Design the hand bar by which an operator moves a loaded wheel cradle.

- It stands upright between two parallel steel flanges, 171.9 mm apart and 3 mm thick. Each has a 6.6 mm hole, both on the bar's axis.
- M6 screws, 20 mm long, come through the flanges from outside.
- Beside the bar, the nearest steel edge lies 53 mm from the axis; gloved fingers need at least 35 mm of free room.
- Load: 200 N by one hand, at the middle in the worst case.
- Hands may be greasy or cold; the hall is at 10 to 35 °C.
- The surface must not chip or rust where it is held.
- Quantity: twelve a year, two for each machine.

Bare steel is cold and painted steel wears where it is held, so the bar is black acetal. It comes as finished round rod, and only the ends need work: faced to length, chamfered 1 mm and tapped.

The diameter is 22.2 mm, a stock size that a gloved hand closes round. It leaves 42 mm to the nearest edge for the fingers.

With 200 N at the middle of 172 mm the moment is 200 × 0.172 / 4 = 8.6 Nm. The rod's modulus is 1,080 mm³, so the stress is 8 MPa, a small part of what acetal bears.

Plastic threads need length. The M6 threads are 20 mm deep, and the screws use 17 mm of that behind the 3 mm flange, nearly three diameters. The length of 171.9 mm fills the space between the flanges, so tightening the screws does not bend them inward.

CAD program (FreeCAD, mm):

```python
"""Grip."""

import FreeCAD as App
import Part
from FreeCAD import Vector

T3 = 3.04
PITCH = {3: 0.5, 4: 0.7, 5: 0.8, 6: 1, 8: 1.25, 10: 1.5, 12: 1.75, 16: 2, 20: 2.5}
GUARD_HEIGHT = 178
GRIP = 22.225
UP, DOWN = Vector(0, 0, 1), Vector(0, 0, -1)


def tap_blind(part, size, at, way, depth):
    """Cuts a blind tapped hole that starts at a point and runs along way."""
    core, floor = round(size - PITCH[size] + 0.01, 1) / 2, depth + 2 * PITCH[size]
    thread = Part.makeCylinder(size / 2, depth, at, way)
    drill = Part.makeCylinder(core, floor, at, way)
    tip = Part.makeCone(core, 0, 0.6 * core, at + way * floor, way)
    return part.cut(thread).cut(drill).cut(tip)


def make_grip():
    length = GUARD_HEIGHT - 2 * T3
    grip = Part.makeCylinder(GRIP / 2, length)
    grip = grip.makeChamfer(1, [e for e in grip.Edges if isinstance(e.Curve, Part.Circle)])
    grip = tap_blind(grip, 6, Vector(0, 0, length), DOWN, 20)
    grip = tap_blind(grip, 6, Vector(0, 0, 0), UP, 20)
    return grip.removeSplitter()


result = make_grip()
Part.show(result)
```
